- Closes the belt drive on one side of a robot's wrist against abrasive dust and knocks.
- Datum: the wrist's flat side face, with x = 0 on the bend axis and x running back along the forearm.
- Under it: two belt pulleys, 52 mm across, at x = 0 and x = 245. With their end screws they stand 47 mm off the face. A motor plate, 104 × 160 mm and 8 mm thick, lies round the second.
- Face to seal on: rounded with a radius of 102 mm about x = 0, widening to 118 mm about x = 245, and ending at x = 398.
- Six M6 threads: x = −61, y = ±61; x = 120, y = ±94; x = 352, y = ±68.
- It comes off whenever the bend axis is zeroed.
- 200 a year.

At 200 a year a press tool for a deep aluminium shell wouldn't pay, while a sand pattern does. A356 keeps the weight at the arm's far end low.

The shell follows the face a few millimetres inside its edge: 100 mm round the bend axis and 116 mm round the motor. It stands 56 mm high with a 5 mm wall, so 51 mm are free inside, 4 mm over the pulleys' screws. A shallow dome, 84 mm high, rises over the motor's axis.

The sides have 3° of draft and the outer edge is well rounded, which also sheds dust.

Full-height screws would be clumsy in a cover that comes off for service. Six lugs therefore grow out of the wall, and the screw heads sink into them, leaving 24 mm of metal under each. Only the rim is faced. The cover is moulded open side up round a core.

CAD program (CadQuery, mm):

```python
"""Near cover."""

import math
import cadquery as cq

CLEAR = {3: 3.4, 4: 4.5, 5: 5.5, 6: 6.6, 8: 9, 10: 11, 12: 13.5, 16: 17.5}
COUNTERBORE = {6: 11, 8: 15, 10: 18, 12: 20, 16: 26}


def polar(radius, angle):
    return radius * math.cos(math.radians(angle)), radius * math.sin(math.radians(angle))


MOTOR_6_X = 245
NEAR_COVER = [(0, 0, 100), (245, 0, 116), (283, 0, 111), (245, 0, 116)]
COVER_DEPTH, COVER_WALL, COVER_GRIP, DOME_DEPTH = 56, 5, 24, 84
NEAR_COVER_BOLTS = [(x, side * z) for x, z in ((-61, 61), (120, 94), (352, 68)) for side in (-1, 1)]


def band_outline(circles, inset=0):
    """The outline of a band laid anticlockwise round circles (x, y, radius)."""
    pairs = list(zip(circles, [*circles[1:], circles[0]]))
    ways = [math.degrees(math.atan2(b[1] - a[1], b[0] - a[0]) - math.acos((a[2] - b[2]) / math.dist(a[:2], b[:2]))) for a, b in pairs]

    def rim(round_, angle):
        x, y = polar(round_[2] - inset, angle)
        return round_[0] + x, round_[1] + y

    band = cq.Workplane("XY").moveTo(*rim(circles[0], ways[0]))
    for (a, b), way, onward in zip(pairs, ways, [*ways[1:], ways[0]]):
        band = band.lineTo(*rim(b, way)).threePointArc(rim(b, way + (onward - way) % 360 / 2), rim(b, onward))
    return band.close()


def cover_body(circles, inset):
    body = (
        band_outline(circles, inset)
        .extrude(COVER_DEPTH - inset, taper=3)
        .faces(">Z")
        .edges()
        .fillet(36 - inset)
    )
    section = (
        cq.Sketch()
        .polygon([(0, 20), (108 - inset, 20), (104 - inset, 56 - inset / 2), (76 - inset / 2, DOME_DEPTH - inset), (0, DOME_DEPTH - inset), (0, 20)])
        .vertices("not (<X or <Y)")
        .fillet(22 - inset)
        .reset()
    )
    dome = (
        cq.Workplane("XZ", origin=(MOTOR_6_X, 0, 0))
        .placeSketch(section)
        .revolve(360, (0, 0, 0), (0, 1, 0))
    )
    return body.union(dome)


def cover_casting(circles, bolts):
    room = cover_body(circles, COVER_WALL)
    oblong = cq.Sketch().rect(60, 24).vertices().fillet(11).reset()
    for x, y in bolts:  # lugs that run into the wall
        outward = math.degrees(math.atan2(y, x - min(max(x, 0), 283)))
        dx, dy = polar(18, outward)
        face = cq.Plane((x + dx, y + dy, DOME_DEPTH), (dx, dy, 0), (0, 0, -1))
        room = room.cut(cq.Workplane(face).placeSketch(oblong).extrude(DOME_DEPTH, taper=2))
    return cover_body(circles, 0).cut(room)


casting = cover_casting(NEAR_COVER, NEAR_COVER_BOLTS)

result = (
    casting.copyWorkplane(cq.Workplane("XY", origin=(0, 0, COVER_DEPTH)))
    .pushPoints(NEAR_COVER_BOLTS)
    .cboreHole(CLEAR[6], COUNTERBORE[6], COVER_DEPTH - COVER_GRIP)
)
```
